A soft lithium pouch slides in and out beneath the circuit board of a toy quadcopter, hundreds of times in its life. Something has to lie between the two, so that the pouch neither scrapes on the board nor rests on its live copper.

Take the centre of the board's underside as datum, x forward. The pouch is 24 mm long, at times 24.5, and 17 mm wide, with its long edges rounded to 1.5 mm. It enters from the front and stops at x = -11.5. A spring presses it lightly upward. The board is a disc of 15.6 mm radius there, with a 1.2 mm locating hole at (-12.15, 0) that must stay open. The space between board and pouch is 0.2 mm. It is used in dry and humid rooms, and we need 50,000 a year.

This is a sliding face and an insulator in 0.2 mm of height, which a self-adhesive PET film gives. PET is smooth and tough and takes up little water. A steel-rule die cuts it from strip, so the outline can have round corners at no extra cost.

The film is 26.2 mm long, from x = -11 to 15.2. A back edge at the pouch's stop, x = -11.5, would be only 0.05 mm from the rim of the locating hole, at -11.55. Cutting and sticking stray by a few tenths of a millimetre, so such a film could lap over the hole; at x = -11 it keeps 0.55 mm away. The last 0.5 mm of the pouch overhangs the film, still 0.2 mm clear of the board. It is 14 mm wide because the pouch is flat over 17 - 2 x 1.5 = 14 mm, and its rounded edges don't touch the board.

The corners have a 1.5 mm radius, as a sharp corner is where a sliding pack would start to peel the film. The front corners stay within the board's disc.

The board ends at x = 15.6. If the film ended with the longest pack, at x = 13, the pouch would scrape over up to 2.6 mm of bare board each time it goes in or out. So the film's front edge is an arc of 15.2 mm radius about the board's centre. The 0.4 mm left bare keeps a film that strays from sticking out past the board. The pouch's leading edge can still touch that narrow rim as it enters, but the film then holds the pouch off it.

The part in build123d (millimetres):

```python
"""Cell liner, drawn about the middle of the longest pack, which lies at x = 0.75 from the board's centre; its upper face, z = 0.2, sticks to the board's underside."""

from build123d import *

CELL_L = 24
CELL_LONG = 0.5
LINER_W, LINER_T, LINER_CORNER_R = 14, 0.2, 1.5  # a film on which the cell slides, clear of the board's copper
TRAY_BACK = -11.5
MIDDLE = TRAY_BACK + (CELL_L + CELL_LONG) / 2
BOARD_R = 15.6
LINER_BACK = -11  # clear of the locating hole, whose rim is at -11.55
LINER_INSET = 0.4  # the front edge follows the board's, so far within it

with BuildPart() as part:
    with BuildSketch() as outline:
        with Locations((LINER_BACK - MIDDLE, 0)):
            Rectangle(BOARD_R - LINER_BACK, LINER_W, align=(Align.MIN, Align.CENTER))
        with Locations((-MIDDLE, 0)):
            Circle(BOARD_R - LINER_INSET, mode=Mode.INTERSECT)
        fillet([v for v in outline.vertices() if abs(v.Y) > 1], LINER_CORNER_R)
    extrude(amount=LINER_T)

result = part.part
```
